Each wing of a drone carries a fore-and-aft boom with a lift rotor at either end, and this rib ties the boom's inner flat side to the wing. Heights are from the chord plane and lengths from the axis of a 16 mm carbon sleeve that crosses at 1.4 mm height. The wing's inside is 268 mm long there, from 113 mm ahead to 156 mm behind, and at most 21.6 mm deep; at the sleeve it reaches 12.4 mm up and 9.1 mm down. A bundle of leads in a thin silicone grommet needs 28 × 8 mm, 56 mm ahead at zero height, and a 5.8 mm locating peg comes 25.6 mm ahead, level with the sleeve. The boom is cut away over the sleeve, so about 0.7 kN of compression passes along the rib there. Make 240 a year for outdoor use.

What decides this rib is the narrow strip left above the sleeve. The hole has to be 16.2 mm, and the skin is only 12.4 mm above the chord plane, so about 2.8 mm remains. At 3 mm thickness that is some 8.4 mm², and 0.7 kN makes about 83 N/mm². Plywood would fail there. Aluminium 7075-T6, with a yield of about 500 N/mm², has a wide margin.

The rib is flat, so it is laser-cut and deburred. Its edge follows the inside of both skins with 0.12 mm for glue, from near the nose to 93 % of the chord, where the wing becomes too thin to be worth filling. The lead window has round ends, and its grommet keeps the leads off the metal. The peg gets a 6 mm hole.

Carbon corrodes bare aluminium in the wet, so the rib is anodised before it is bonded to the sleeve.

The part in CadQuery (millimetres):

```python
"""Inner boom rib. X runs aft and Y up from the chord plane; the sleeve's axis is at X = 30, Y = 1.4."""

import math
import cadquery as cq

WING_Z = 263                                # chord plane and thrust line above the floor
ROOT_X, TIP_X = 260, 1488                   # wing joint and winglet joint
LE_Y, LE_SWEEP = -235, 0.317                # leading edge: on the centreline, and mm back a mm of span (17.6 deg)
TE_Y, TE_SWEEP = 94, 0.191
THICKNESS = 0.093                           # aerofoil inside the skins, 8 % thick
CAMBER_ROOT, CAMBER_TIP = 21, 3             # slightly reflexed mean line; the wing has no twist, and is trimmed by the shape of its elevons
GLUE = 0.12
SEAM, BOND = 0.1, 0.2                       # play of bonded slots, and of bonded holes
JOINER_Y = 30
JOINER_Z = 264.4
SLEEVE_D = 16
BOX, BOX_WALL, BOX_PLUG, BOX_PEG = (50, 18), 0.8, (29, 15), 6                         # carbon box round the sleeve: it takes the boom's pitching to the root
CABLE_WINDOW = (28, 8)
CABLE_WINDOW_Y = -26
BOOM_RIB = 3
BOOM_X = 495
SOCKET_FLATS = 22
BOOM_RIB_X = (BOOM_X - SOCKET_FLATS / 2 - SEAM - BOOM_RIB, BOOM_X + SOCKET_FLATS / 2 + SEAM)


def leading(x):
    return LE_Y + LE_SWEEP * abs(x)


def trailing(x):
    return TE_Y + TE_SWEEP * abs(x)


def chord(x):
    return trailing(x) - leading(x)


def aerofoil(x, s, side):
    """Height of the wing's inside above (side 1) or below (-1) the chord plane, at the part s of the chord."""
    camber = CAMBER_ROOT + (CAMBER_TIP - CAMBER_ROOT) * (abs(x) - ROOT_X) / (TIP_X - ROOT_X)
    return (1 - s) * (chord(x) * THICKNESS * math.sqrt(s) * (1 + 0.35 * s) + side * camber * s * (0.8 - s))


def chord_line(x, s):
    return leading(x) + s * chord(x)


def wing_depth(xs, y, side):
    """The room above or below the chord plane that keeps a glue line from the skin at all of xs."""
    def room(x):
        s = (y - leading(x)) / chord(x)
        return aerofoil(x, s, side) - GLUE * math.hypot(1, (aerofoil(x, s + 1e-4, side) - aerofoil(x, s, side)) / (1e-4 * chord(x)))
    return min(map(room, xs))


def rib_outline(xs):
    """In y and the height above the chord plane."""
    front, back = chord_line(max(xs), 0.015), chord_line(min(xs), 0.93)
    ys = [front + (back - front) * (0.1 * k / 20 + 0.9 * (k / 20) ** 2) for k in range(21)]
    top, bottom = ([(y, side * wing_depth(xs, y, side)) for y in ys] for side in (1, -1))
    parameters = list(range(len(ys)))
    return (
        cq.Workplane("XY")
        .spline(bottom, parameters=parameters)
        .lineTo(*top[-1])
        .spline(top[::-1], parameters=parameters)
        .close()
    )


def cable_window():
    """In y and the height above the chord plane."""
    width, height = CABLE_WINDOW
    return (
        cq.Workplane("XY")
        .moveTo(CABLE_WINDOW_Y, 0)
        .rect(width, height)
        .extrude(BOOM_RIB)
        .edges("|Z")
        .fillet(height / 2 - SEAM)
    )


BOX_BACK = JOINER_Y + SLEEVE_D / 2 + BOND + BOX_WALL
BOX_FRONT = BOX_BACK - BOX[0]
BOX_PLUG_AT = (BOX_FRONT + BOX_WALL + SEAM + BOX_PLUG[0] / 2, JOINER_Z - WING_Z)

x = BOOM_RIB_X[0]

result = (
    rib_outline([x, x + BOOM_RIB])
    .moveTo(JOINER_Y, JOINER_Z - WING_Z)
    .circle((SLEEVE_D + BOND) / 2)
    .moveTo(*BOX_PLUG_AT)
    .circle(BOX_PEG / 2)
    .extrude(BOOM_RIB)
    .cut(cable_window())
)
```
